- Carry the two front motors of a quadcopter from a flat deck, as one piece. 3,000 a year, at low cost.
- Datum: deck centre, nose toward -y, mm. Motors at (±92.5, -44), each with four M3 screws on a 16 mm circle and 7 mm free for the shaft clip.
- The deck supports the underside out to x = ±26.
- 29 mm standoffs stand on top at (±12.5, -36), 6 mm above the deck; M3 screws pass through from below.
- Two more M3 screws at (±18, -28) end 5 mm above the deck. They need threads, with nothing proud of the top.
- A 9.6 mm wide wire duct is stuck along each side's top.
- A soft guard is pushed over each motor end from outside and must stay on.
- Load: 15 N up at each motor; a 100 N knock there in a crash.
- Bare wires may touch it.

Bare wires rule out a conductive sheet, so this is 6 mm phenolic laminate, routed and then turned over for the second chamfer. One piece lets the left and right bending moments meet across the middle.

Each beam is 11 mm wide, which gives the duct a 10 mm flat between the chamfers. From the motor to the root is up to 68 mm, and the section modulus is about 65 mm³. Thrust gives 16 MPa. The 100 N knock gives 105 MPa against a strength of about 110 MPa, so there is almost no margin and it must be tested.

The motor pad leaves about 2 mm outside the screw holes. Its long horn makes it wider than the guard's mouth and keeps the guard on.

At the two inner screws, a 4.2 mm hole takes a press nut. A pocket 5.8 mm wide and 2.5 mm deep keeps nut and screw tip below the surface.

The model, in CadQuery:

```python
"""Front arm."""

import math
import cadquery as cq

ARM_T = 6
FRONT_MOTOR, FRONT_SWEEP = (92.5, -44), -10
FRONT_POST = (12.5, -36)
FRONT_NUT = (18, -28)
M3_CLEAR = 3.2
CORNER_R = 1.5
ARM_CHAMFER = 0.5
ARM_W = 11
PAD = [(-7.7, -9.1), (14, -12.4), (19.3, -9.5), (12.5, -3.3), (11.4, 5.3), (8.3, 9.3), (-7.7, 9.3)]
PAD_NECK = -17
MOTOR_PCD = 16  # the 16 x 16 M3 pattern of 22xx and 23xx motors
SHAFT_CLEAR = 8  # for the shaft's clip
FRONT_ROOT = ([(0, -43.5), (9.5, -41.5), (14.5, -43.5)], [(22, -23.5), (18, -22.3), (9, -26), (0, -27)])
FRONT_BEAM = (63.5, 68)  # from the motor to where the beam's two edges meet the root
NUT_HOLE_D = 4.2
NUT_POCKET_D, NUT_POCKET_H = 5.8, 2.5  # keeps nut and screw tip below the motor wires


def mirrored(points):
    return [(-x, y) for x, y in reversed(points)]


def whole(half):
    """The closed outline of which half is the left side."""
    return half + [p for p in mirrored(half) if p[0]]


def pairs(*stations):
    return [(side * x, y) for x, y in stations for side in (1, -1)]


def outline(points, radius):
    """A polygon with round corners."""
    return cq.Sketch().polygon(points + points[:1]).vertices().fillet(radius).reset()


def on_arm(motor, sweep, along, across=0):
    c, s = math.cos(math.radians(sweep)), math.sin(math.radians(sweep))
    return motor[0] + along * c - across * s, motor[1] + along * s + across * c


MOTOR_SCREWS = [(MOTOR_PCD / 2 * math.cos(math.radians(a)), MOTOR_PCD / 2 * math.sin(math.radians(a))) for a in range(45, 360, 90)]
motor = FRONT_MOTOR
sweep = FRONT_SWEEP
root = FRONT_ROOT
beam = FRONT_BEAM
post = FRONT_POST
nut = FRONT_NUT

limb = [(-beam[0], -ARM_W / 2), (PAD_NECK, -ARM_W / 2), *PAD, (PAD_NECK, ARM_W / 2), (-beam[1], ARM_W / 2)]
half = root[0] + [on_arm(motor, sweep, *p) for p in limb] + root[1]

arm = (
    cq.Workplane("XY")
    .placeSketch(outline(whole(half), CORNER_R))
    .extrude(ARM_T)
    .faces("<Z or >Z")
    .edges()
    .chamfer(ARM_CHAMFER)
)
arm = (
    arm.faces(">Z")
    .workplane(origin=(0, 0, 0))
    .pushPoints(pairs(motor))
    .hole(SHAFT_CLEAR)
    .faces(">Z")
    .workplane(origin=(0, 0, 0))
    .pushPoints(pairs(post, *[on_arm(motor, sweep, *p) for p in MOTOR_SCREWS]))
    .hole(M3_CLEAR)
    .faces(">Z")
    .workplane(origin=(0, 0, 0))
    .pushPoints(pairs(nut))
    .cboreHole(NUT_HOLE_D, NUT_POCKET_D, NUT_POCKET_H)
)

result = arm
```
